The body of an 80 kg circuit breaker rolls between two walls fixed in a switchboard. Design the right wall, seen from the busbars. Its inner face is 161 mm from the centre plane; y runs forward from its rear face, z up from the floor.

- Rear, M8, 146 mm off centre: tie at z 33, terminal housing at 134 and 235, upright at 278.
- Floor: M12 at y 133 and 325, 125 mm off centre, through cross channels.
- Wall, M6, at (y, z): rail channel (40, 61.5), (200, 61.5), (360, 61.5); racking fork (294, 94), (294, 132), (323, 102); fixing bracket (324, 253), (340, 253); upright (20, 279).
- Switch lever: 8 mm stud seats at (220, 201) and (349, 227).
- Spring posts, 4 mm: (131, 283), (65.25, 100).
- Rail stop screws with 10 mm heads, reached from outside: (107, 88), (337, 88).
- Options: 8 mm holes at (224, 261), (224, 243), (175, 254), (251, 106), (178, 110), (104, 120); a window 28 mm long and 20 mm high, its lower rear corner at (297, 183).
- Rear, 8.4 mm holes, 146 mm off centre: earth at z 10, spare at 216.
- Fault thrust at the fork: 3.7 kN forward.
- 1,500 a year; no large tooling.

Most of what this wall carries bolts flat against it; the rest needs a face at the rear and one on the floor. One 3 mm DC01 sheet with two bends gives all three. It is laser cut and folded, so a part almost 400 mm deep needs no tool of its own.

- **Rear flange, 33 mm wide.** It leaves 10.5 mm of sheet inside the 9 mm bolt holes.
- **Foot, 52 mm wide.** It leaves 6 mm of sheet inside the 14 mm floor holes. Both bends also stiffen the wall along their edges.
- **Corner relief.** A 4 mm slot separates the two bends where they would meet, so the sheet does not tear.
- **Thickness at the fork.** Three M6 bolts share the thrust: 3,700 / (3 x 6 x 3) = 69 MPa mean bearing pressure, low for this steel.
- **Stud seats** are reamed to 8 mm, because knurled studs are pressed into them.
- **Two 12 mm holes** let a key and the 10 mm heads of the rail stops through.

The wall is zinc plated after the cradle is welded.

The model, in OpenSCAD:

```openscad
// Cradle side right. The floor lies at z = 2 here, so every height is 2 mm more than in the brief.

$fn = 96;

SHEET = 3;
THIN = 2;
FLOOR_Z = 2;
WALL_X = 161;  // inner face
WALL_OUT = WALL_X + SHEET;
WALL_FRONT = 385;
WALL_TOP = 305;
FLANGE_X = 131;
FLANGE_TOP = 292;
FLANGE_BOLT_X = 146;
UPRIGHT_BOLT_Z = 280;
HOUSING_BOLT_Z = [136, 237];
SPARE_HOLE_Z = 218;
TIE_BOLT_Z = 35;
EARTH_Z = 12;
FLOOR_CHANNEL_Y = [133, 325];
MOUNT_X = 125;
MOUNT_HOLE = 14;  // for this wall's two M12 floor bolts
UPRIGHT_SCREW = [20, 281];
OPTION_HOLES = [[224, 263], [224, 245], [175, 256], [251, 108], [178, 112], [104, 122]];
OPTION_HOLE = 8;
HOUSING_Y = [-1, 62];
SHUTTER_Y = HOUSING_Y[1] + THIN + 0.25;
SHUTTER_SPRING_END = [SHUTTER_Y + THIN / 2, 102];
FIXING_SCREWS = [for (y = [324, 340]) [y, 255]];
AUX_PIVOT = [220, 203];
AUX_GUIDE = [349, 229];
AUX_SPRING_END = [131, 285];
WITHDRAWAL = 175;
RAIL_Z = 63.5;
CHANNEL_SCREWS = [for (y = [40, 200, 360]) [y, RAIL_Z]];
FORK_Y = [287, 332];
FORK_SCREWS = [[294, 96], [294, 134], [323, 104]];
RAIL_STOPS = [for (y = [FORK_Y[0] - WITHDRAWAL - 5, FORK_Y[1] + 5]) [y, 90]];
CLINCH_NUT_SHANK = 8.7;  // M6
STUD_SEAT = 8;

WALL_CORNER = [352, WALL_TOP];
WALL_CORNER_R = 4;
WALL_SLOPE_END = [375, 235];
eps = 0.1;

function polar(centre, radius, angle) = centre + radius * [cos(angle), sin(angle)];

function arc(centre, radius, from, to) =
    let (n = ceil($fn * abs(to - from) / 360))
    [for (i = [0:n]) polar(centre, radius, from + (to - from) * i / n)];

// Extrusions along x take a (y, z) profile, those along y an (x, z) profile.
module prism_x(start, end)
    translate([start, 0, 0]) rotate([90, 0, 90]) linear_extrude(end - start) children();

module prism_y(start, end)
    translate([0, end, 0]) rotate([90, 0, 0]) linear_extrude(end - start) children();

module prism_z(start, end)
    translate([0, 0, start]) linear_extrude(end - start) children();

module discs(points, d)
    for (p = points) translate(p) circle(d = d);

// The section of a sheet bent up into the wall; the inside radius is one thickness.
module folded(edge_x, height) {
    centre = [WALL_X - SHEET, 2 * SHEET];
    polygon(concat(
        [[edge_x, 0]],
        arc(centre, 2 * SHEET, -90, 0),
        [[WALL_OUT, height], [WALL_X, height]],
        arc(centre, SHEET, 0, -90),
        [[edge_x, SHEET]]
    ));
}

module wall_outline() {
    slope = WALL_SLOPE_END - WALL_CORNER;
    turn = atan2(-slope[1], slope[0]);
    centre = WALL_CORNER - WALL_CORNER_R * [tan(turn / 2), 1];
    polygon(concat(
        [[6, FLOOR_Z], [9, FLOOR_Z], [9, 10], [13, 10], [13, 8],
         [WALL_FRONT, 8], [WALL_FRONT, 150], WALL_SLOPE_END],
        arc(centre, WALL_CORNER_R, 90 - turn, 90),
        [[60, WALL_TOP], [40, FLANGE_TOP], [6, FLANGE_TOP]]
    ));
}

module wall_holes() {
    discs(concat(CHANNEL_SCREWS, FORK_SCREWS, FIXING_SCREWS), 6.6);
    discs(RAIL_STOPS, 12);
    discs([SHUTTER_SPRING_END], 4);
    discs([UPRIGHT_SCREW], CLINCH_NUT_SHANK);
    discs(OPTION_HOLES, OPTION_HOLE);
    offset(r = 1.5) offset(delta = -1.5)
        translate([297, 185]) square([28, 20]);
    discs([AUX_PIVOT, AUX_GUIDE], STUD_SEAT);
    discs([AUX_SPRING_END], 4);
}

module flange_holes() {
    discs([for (z = concat([UPRIGHT_BOLT_Z], HOUSING_BOLT_Z, [TIE_BOLT_Z])) [FLANGE_BOLT_X, z]], 9);
    discs([for (z = [SPARE_HOLE_Z, EARTH_Z]) [FLANGE_BOLT_X, z]], 8.4);
}

difference() {
    union() {
        prism_x(WALL_X, WALL_OUT) wall_outline();
        prism_z(FLOOR_Z, FLANGE_TOP) folded(FLANGE_X, 8);
        prism_y(13, WALL_FRONT) translate([0, FLOOR_Z]) folded(112, 12 - FLOOR_Z);
    }
    prism_y(-eps, SHEET + eps) flange_holes();
    prism_z(FLOOR_Z - eps, FLOOR_Z + SHEET + eps)
        discs([for (y = FLOOR_CHANNEL_Y) [MOUNT_X, y]], MOUNT_HOLE);
    prism_x(WALL_X - eps, WALL_OUT + eps) wall_holes();
}
```
